Along the top of each side of the waterjet cell, something has to link the cladding posts and carry the edge of the roof. Please design one part for left and right, 40 a year.

Distances run backward from the front face of the first post. All posts are 40 mm square. On the left their middles are at 20, 290, 495, 990 and 1,580 mm, on the right at 20, 840 and 1,580. Three roof bars, also 40 mm square, meet the inner side at 20, 840 and 1,580.

The side panel's top flange lies 40 mm above the posts' tops, and the roof lies on that flange; each is 2 mm sheet. M6 screws come down through both at 420 and 1,490 mm, over the posts' centreline. The roof weighs about 60 kg. It must come off for service with the panels in place. The inside is dry but damp.

This is a light beam on posts, and a seat for sheet metal. I take S235 square tube, 40 × 40 × 3, which has the posts' width and fills the 40 mm between their tops and the flange. It is sawn to 1,600 mm, flush with the first and last post, and welded into the frame.

The longest span is 820 mm, on the right. Even if half the roof's weight, 295 N, hung at its middle, the stress, with a screw's hole there, would be 295 · 820/4 / 4,200 = 14 MPa.

Two M6 threads in the top wall, at 420 and 1,490 mm, take the roof's screws. The 3 mm wall gives three full turns, which is enough to hold sheet down, and the roof comes off from above without anyone holding a nut.

Both threads lie on the tube's centreline. The same rail therefore fits left and right without being mirrored, and the differing posts need no holes in it.

CAD program (build123d, mm):

```python
"""Cladding rail."""

import math
from build123d import *

FRAME_TUBE = 40
CELL_BACK = 2230
SEAM_Y = 630
UP = (0, 0, 1)
RIGHT = (1, 0, 0)
BACK = (0, 1, 0)
CUT = Mode.SUBTRACT
HERE = Location()
WAYS = {"X": RIGHT, "Y": BACK, "Z": UP}


def way_of(place, way=UP):
    return [round(v, 5) + 0.0 for v in (place * Pos(*way)).position - place.position]


def sketch(axis, corners, level=0):
    """A face square to the axis, from corners (u, v) or (u, v, radius): X has y, z; Y has x, z; Z has x, y."""
    points = [Vector({"X": (level, *c[:2]), "Y": (c[0], level, c[1]), "Z": (*c[:2], level)}[axis]) for c in corners]
    turns = []
    for k, (corner, p) in enumerate(zip(corners, points)):
        if len(corner) < 3 or not corner[2]:
            turns.append((p,))
            continue
        a, b = (points[k - 1] - p).normalized(), (points[(k + 1) % len(points)] - p).normalized()
        half = math.acos(a.dot(b)) / 2
        reach = corner[2] / math.tan(half)
        turns.append((p + a * reach, p + (a + b).normalized() * (corner[2] / math.sin(half) - corner[2]), p + b * reach))
    edges = []
    for before, turn in zip(turns[-1:] + turns, turns):
        if (turn[0] - before[-1]).length > 1e-5:
            edges.append(Edge.make_line(before[-1], turn[0]))
        if len(turn) == 3:
            edges.append(Edge.make_three_point_arc(*turn))
    return Face(Wire(edges))


def prism(axis, corners, start, end, mode=Mode.ADD, at=HERE):
    extrude(at * sketch(axis, corners, start), end - start, dir=way_of(at, WAYS[axis]), mode=mode)


def drill(places, d, depth, start=0):
    """Holes that run down the z of each place, from start to depth under it. A tapped hole has its thread's diameter."""
    bit = Solid.make_cylinder(d / 2, depth - start, Plane((0, 0, -depth)))
    add([place * bit for place in places], mode=CUT)


def rect(w, h, r=0, u=0, v=0):
    return [(u + a * w / 2, v + b * h / 2, r) for a, b in ((-1, -1), (1, -1), (1, 1), (-1, 1))]


def box_tube(w, h, wall, start, end, axis="Z"):
    prism(axis, rect(w, h, 2 * wall), start, end)
    prism(axis, rect(w - 2 * wall, h - 2 * wall, wall), start, end, CUT)


CELL_ROOF_YS = (1050, 2120)

with BuildPart() as part:
    box_tube(FRAME_TUBE, FRAME_TUBE, 3, 0, CELL_BACK - SEAM_Y, "Y")
    drill([Pos(0, y - SEAM_Y, 20) for y in CELL_ROOF_YS], 6, 3)

result = part.part
```
